Each gripper has two identical jaws, turned 180 degrees to each other, that share a greased channel 23.96 mm wide, 19.46 mm high and 44 mm long; 2,000 jaws are needed a year. With the datum at the channel's centre and the jaw closed, a finger bolts to a 12 mm wide pad at y = -31.5 by two M4 screws at z = ±5.25, and brings 226 N outward at 65 mm below, or 450 N if it alone is blocked. A wedge that rises 8 mm must push the jaw 8 mm toward -y: its 5.96 mm thick wing slopes at 45 degrees, rising toward +y through (y 0, z -4), and reaches from x = 6 to 8.8, while its core fills x = ±5.4 and y = ±5.6, with round lugs of 3.6 mm radius at (1.8, -9) and (-1.8, 9).

The long finger tips the jaw, so guided length matters most. A jaw that ended at the centre would keep 14 mm in the channel when open. This one is L-shaped: a head carries the pad, and a leg 5.9 mm thick runs on past the wedge to y = 29. About 42 mm stays guided, and tipping loads each end with 450 x 69 / 42 = 740 N at worst, when the open jaw is pushed 4 mm above its centre. The sloping wing also presses the jaw down with up to 784 N of piston thrust (555 from air and 259 from springs, less 30 of seal drag). Half of that lands on the tail, which so bears about 740 + 390 = 1,130 N.

The wing runs in a 6 mm groove, 3 mm deep, in the leg's inner face. A rounded recess in the head clears the lug; the nose left beside it steadies the other jaw's leg.

420 stainless steel is milled soft with grinding stock, hardened behind the pad and ground on every sliding face, to leave 0.03 mm of play at each side. Leading edges are chamfered so they don't scrape grease off. Left square, the nose's top edge would do so under the channel's roof each time the jaw closes, as would the recess's rim and the groove's lips where they meet the jaw's top and bottom faces; all get the same 0.3 mm chamfer, which on the lips stops at the root radius, 0.5 mm short of the groove's floor. A pocket in the leg's back stores grease, and a 7 mm hole feeds the inner face.

CAD program (build123d, mm):

```python
"""Jaw."""

from math import cos, radians, sin
from build123d import *

EDGE = 0.3  # broken edges and small lead-ins
LEAD = 0.5  # lead-ins of threads and seats
PITCH = {3: 0.5, 4: 0.7, 5: 0.8}
CHANNEL_W, CHANNEL_H, CHANNEL_Z = 24, 19.5, 7.5
HARD_COAT = 0.04  # hard anodising; half of it builds up on each face
PLAY, HEIGHT_PLAY = 0.03, 0.06  # at each upright sliding face, and in all in the channel's height, after anodising
PAD_W, PAD_Y, SHOULDER_Y = 12, 31.5, 29
FINGER_M, FINGER_PITCH = 4, 10.5
FINGER_THREAD, FINGER_DRILL = 8, 10.5  # depths
HEAD_Y, NOSE_CHAMFER, NOSE_CLEAR, RECESS_R, RECESS_Y, ROOT_R = 6.4, 2, 0.5, 4.1, 9.4, 0.5
TAIL_RAMP, TAIL_RAMP_L = 0.25, 1  # under the tail, where it runs onto the channel's floor
GREASE_POCKET_Y, GREASE_POCKET_L, GREASE_POCKET_W, GREASE_POCKET_DEPTH = 4, 34, 12, 1.2  # in the leg's back
GREASE_HOLE_Y, GREASE_HOLE_Z, GREASE_HOLE_D = 15.5, -1.5, 7  # feeds that pocket and the face between the jaws
JAW_H = CHANNEL_H - HARD_COAT - HEIGHT_PLAY
PAD_X, LEG_IN, LEG_OUT = (PAD_W - PLAY) / 2, (PAD_W + PLAY) / 2, (CHANNEL_W - HARD_COAT) / 2 - PLAY
WEDGE_ANGLE, GROOVE_W, GROOVE_DEPTH, GROOVE_LAND = 45, 6, 3, 0.5
WEDGE_H = 9.5
WEDGE_LIFT = 1
JAW_Z = CHANNEL_Z + CHANNEL_H / 2
WEDGE_Z = CHANNEL_Z + WEDGE_LIFT + WEDGE_H / 2
RECESS_X = LEG_IN - RECESS_R
GROOVE_X, GROOVE_Z = PAD_W / 2 + GROOVE_DEPTH, WEDGE_Z - JAW_Z
SLOPE_Y, SLOPE_Z = sin(radians(WEDGE_ANGLE)), cos(radians(WEDGE_ANGLE))
FINGER_HOLES = [(0, -PAD_Y, side * FINGER_PITCH / 2) for side in (1, -1)]
DOWN = (Align.CENTER, Align.CENTER, Align.MAX)


def mouths(points, z=None, facing=(0, 0, 1)):
    """Places for holes in a face that looks along facing."""
    return Locations(*[Plane(p if z is None else (*p, z), z_dir=facing) for p in points])


def plain_hole(d, depth, lead=EDGE):
    """A hole with a 90 degree lead-in."""
    CounterSinkHole(d / 2, d / 2 + lead, depth, counter_sink_angle=90)


def tapped_hole(m, thread, drill, lead=LEAD):
    """A blind coarse thread, plain at its major diameter, with the core hole beyond it."""
    plain_hole(m, thread, lead)
    Cylinder((m - PITCH[m]) / 2, drill, align=DOWN, mode=Mode.SUBTRACT)


def groove_flank(side, reach):
    """One flank of the jaw's drive groove as (y, z), from beyond its blunt end to beyond the land that breaks its sharp lip."""
    def at(z):
        return (z - GROOVE_Z) * SLOPE_Y / SLOPE_Z - side * GROOVE_W / 2 / SLOPE_Z, z

    lip = at(side * (JAW_H / 2 - GROOVE_LAND))
    return [at(-side * (JAW_H / 2 + reach)), lip, (lip[0], side * (JAW_H / 2 + reach))]


h = JAW_H / 2
with BuildPart() as jaw:
    with BuildSketch() as plan:
        Polygon((-PAD_X, -PAD_Y), (PAD_X, -PAD_Y), (PAD_X, -SHOULDER_Y), (LEG_OUT, -SHOULDER_Y),
                (LEG_OUT, SHOULDER_Y), (LEG_IN, SHOULDER_Y), (LEG_IN, -HEAD_Y), (-PAD_X, -HEAD_Y), align=None)
        # Recess for the wedge's lug; what stays beside it is the nose
        with Locations((RECESS_X, -RECESS_Y)):
            Circle(RECESS_R, mode=Mode.SUBTRACT)
            Rectangle(2 * RECESS_R, RECESS_Y, align=(Align.CENTER, Align.MIN), mode=Mode.SUBTRACT)
        fillet(plan.vertices().sort_by_distance((PAD_X, -SHOULDER_Y, 0))[0], ROOT_R)
        chamfer(plan.vertices().sort_by_distance((RECESS_X - RECESS_R, -HEAD_Y, 0))[0], NOSE_CHAMFER)
    extrude(amount=h, both=True)
    long_edges = jaw.edges().filter_by(Axis.Y).group_by(Axis.X)
    # On top, the rim is broken from the nose round the recess and along the leg
    top_rim = [e for e in jaw.edges().group_by(Axis.Z)[-1]
               if e.center().Y > -SHOULDER_Y and EDGE - PAD_X < e.center().X < LEG_IN + EDGE]
    chamfer(long_edges[0] + long_edges[-1] + top_rim, EDGE)

    # Breaks edges that lead in sliding: the tail's four, and the nose's upright one
    with BuildSketch():
        with Locations((LEG_IN, SHOULDER_Y), (LEG_OUT, SHOULDER_Y), (-PAD_X, -HEAD_Y)):
            RegularPolygon(EDGE, 4)
    extrude(amount=h, both=True, mode=Mode.SUBTRACT)
    with BuildSketch(Plane.YZ):
        with Locations((SHOULDER_Y, h)):
            RegularPolygon(EDGE, 4)
        Polygon((SHOULDER_Y - TAIL_RAMP_L, -h), (SHOULDER_Y, -h), (SHOULDER_Y, TAIL_RAMP - h), align=None)
    extrude(amount=LEG_OUT, mode=Mode.SUBTRACT)

    # Drive groove in the leg's inner face, rising toward the tail; the nose gives way to its cutter
    with BuildSketch(Plane.YZ.offset(LEG_IN)):
        Polygon(*groove_flank(1, 1)[::-1], *groove_flank(-1, 1)[::-1], align=None)
    extrude(amount=GROOVE_X - LEG_IN, mode=Mode.SUBTRACT)
    floor = [e for e in jaw.edges() if all(abs(v.X - GROOVE_X) < 1e-4 for v in e.vertices())]
    fillet([e for e in floor if abs(e.center().Z) < h - 1e-4], ROOT_R)
    with BuildSketch(Plane((LEG_IN, 0, GROOVE_Z), x_dir=(1, 0, 0), z_dir=(0, SLOPE_Y, SLOPE_Z))):
        Rectangle(CHANNEL_W, GROOVE_W + 2 * NOSE_CLEAR, align=(Align.MAX, Align.CENTER))
    extrude(amount=-JAW_H, mode=Mode.SUBTRACT)

    # Breaks the groove's lips, as far as the root radius, and the recess's rim underneath
    with BuildSketch(Plane.YZ):
        with Locations(groove_flank(1, 0)[-1], groove_flank(-1, 0)[-1]):
            RegularPolygon(EDGE, 4)
    extrude(amount=GROOVE_X - ROOT_R, mode=Mode.SUBTRACT)
    with mouths([(RECESS_X, -RECESS_Y)], -h, (0, 0, -1)):
        Cone(RECESS_R - EDGE, RECESS_R + EDGE, 2 * EDGE, align=DOWN, mode=Mode.SUBTRACT)

    # Grease pocket and its feed
    with BuildSketch(Plane.YZ.offset(LEG_OUT)):
        with Locations((GREASE_POCKET_Y, 0)):
            SlotOverall(GREASE_POCKET_L, GREASE_POCKET_W)
    extrude(amount=-GREASE_POCKET_DEPTH, mode=Mode.SUBTRACT)
    fillet(jaw.faces().filter_by(Plane.YZ).sort_by(Axis.X)[-2].edges(), ROOT_R)
    with mouths([(LEG_IN, GREASE_HOLE_Y, GREASE_HOLE_Z)], facing=(-1, 0, 0)):
        plain_hole(GREASE_HOLE_D, LEG_OUT - LEG_IN)

    with mouths(FINGER_HOLES, facing=(0, -1, 0)):
        tapped_hole(FINGER_M, FINGER_THREAD, FINGER_DRILL)

result = jaw.part
```
